- Joins the deck and the top ring of an eight-sided lander frame at one corner, and carries the edges of two side panels.
- Datum: the frame's upright axis and the deck's top face. The ring's underside is 647 mm above the deck.
- Deck (8 mm) and ring (10 mm) have slots of 7.2 x 30.4 mm, centred 337 mm from the middle of each face; their outer edges are 962.2 mm from the axis.
- The panels' backs are 962 mm from the axis. M4 screws come through them 306 mm from the face's middle, at heights of 42, 324 and 607 mm.
- Neighbouring faces meet at 45°.
- Load: up to 4 kN along the post at touchdown.
- Dry hall. Eight a year.

The post has to find its own place, carry 4 kN and offer threads on two faces at 45°. One folded sheet does all three; a machined angle would be mostly chips at eight a year.

It is laser-cut from 6 mm 5052-H32, which folds and welds well. The bend has an inner radius of 12 mm, twice the thickness. Each leg ends 292 mm from the face's middle, 14 mm beyond the screw line.

A 30 mm tab at each end of each leg stands out 7 mm into the slots. The tabs set position and angle before welding, and stay below the far faces of deck and ring. Two tabs have 2 x 30 x 6 = 360 mm², so 4 kN gives 11 MPa. Six M4 threads, 6 mm long, take the panel screws; their holes are left out of the laser-cut blank, and are drilled and tapped after welding, so distortion doesn't shift them.

CAD program (FreeCAD, mm):

```python
"""Corner post. Folded through 45 degrees; +x points out through the corner."""

import math
import FreeCAD as App
import Part
from FreeCAD import Vector


def cos(angle):
    return math.cos(math.radians(angle))


DECK_Z, DECK_T, TOP_Z, RING_T = 250, 8, 915, 10
FLOOR_Z, CEILING_Z = DECK_Z + DECK_T, TOP_Z - RING_T
WALL, WALL_T = 968, 6  # outer face of the panels
PANEL_Z = (FLOOR_Z + CEILING_Z) / 2
PANEL_SCREW_U, PANEL_SCREW_Z = 306, (300, 582, 865)
POST_EDGE, POST_BEND = 292, 12
POST_TAB = (30, 7)
POST_TAB_U = 337
UP = Vector(0, 0, 1)


def holes(places, diameter, depth):
    """Holes down from each place."""
    drill = Part.makeCylinder(diameter / 2, depth, Vector(0, 0, -depth))
    return [drill.transformed(place.toMatrix()) for place in places]


def plan(angle, x, y=0):
    return App.Rotation(UP, angle).multVec(Vector(x, y, 0))


def face_place(angle, u=0, z=PANEL_Z):
    """On the outside of a panel: x along it, y up, z outward."""
    upright = App.Rotation(Vector(0, 1, 0), UP, Vector(1, 0, 0), "ZXY")
    return App.Placement(Vector(), App.Rotation(UP, angle)) * App.Placement(Vector(WALL, u, z), upright)


middle = WALL - 1.5 * WALL_T
inner, outer = middle - WALL_T / 2, middle + WALL_T / 2
bend_centre = Vector((inner - POST_BEND) / cos(22.5), 0, 0)

# Around the section: out along the outer face, back along the inner one
faces = []
for face, radius, side in ((outer, POST_BEND + WALL_T, 1), (inner, POST_BEND, -1)):
    faces.append([
        plan(-side * 22.5, face, side * POST_EDGE),
        bend_centre + plan(-side * 22.5, radius),
        bend_centre + plan(0, radius),
        bend_centre + plan(side * 22.5, radius),
        plan(side * 22.5, face, -side * POST_EDGE),
    ])

edges = []
for (a, b, c, d, e), other in zip(faces, reversed(faces)):
    edges += [
        Part.LineSegment(a, b).toShape(),
        Part.Arc(b, c, d).toShape(),
        Part.LineSegment(d, e).toShape(),
        Part.LineSegment(e, other[0]).toShape(),
    ]
section = Part.Face(Part.Wire(edges))
post = section.extrude(UP * (CEILING_Z - FLOOR_Z))

tab_height = CEILING_Z - FLOOR_Z + 2 * POST_TAB[1]
tab = Part.makeBox(POST_TAB[0], tab_height, WALL_T,
                   Vector(-POST_TAB[0] / 2, -tab_height / 2, inner - WALL))
tabs = [tab.transformed(face_place(side * 22.5, -side * POST_TAB_U, PANEL_Z - FLOOR_Z).toMatrix())
        for side in (-1, 1)]
post = post.fuse(tabs).removeSplitter()

post = post.cut(holes([face_place(side * 22.5, -side * PANEL_SCREW_U, z - FLOOR_Z)
                       for side in (-1, 1) for z in PANEL_SCREW_Z], 4, 3 * WALL_T))

result = post.removeSplitter()
Part.show(result)
```
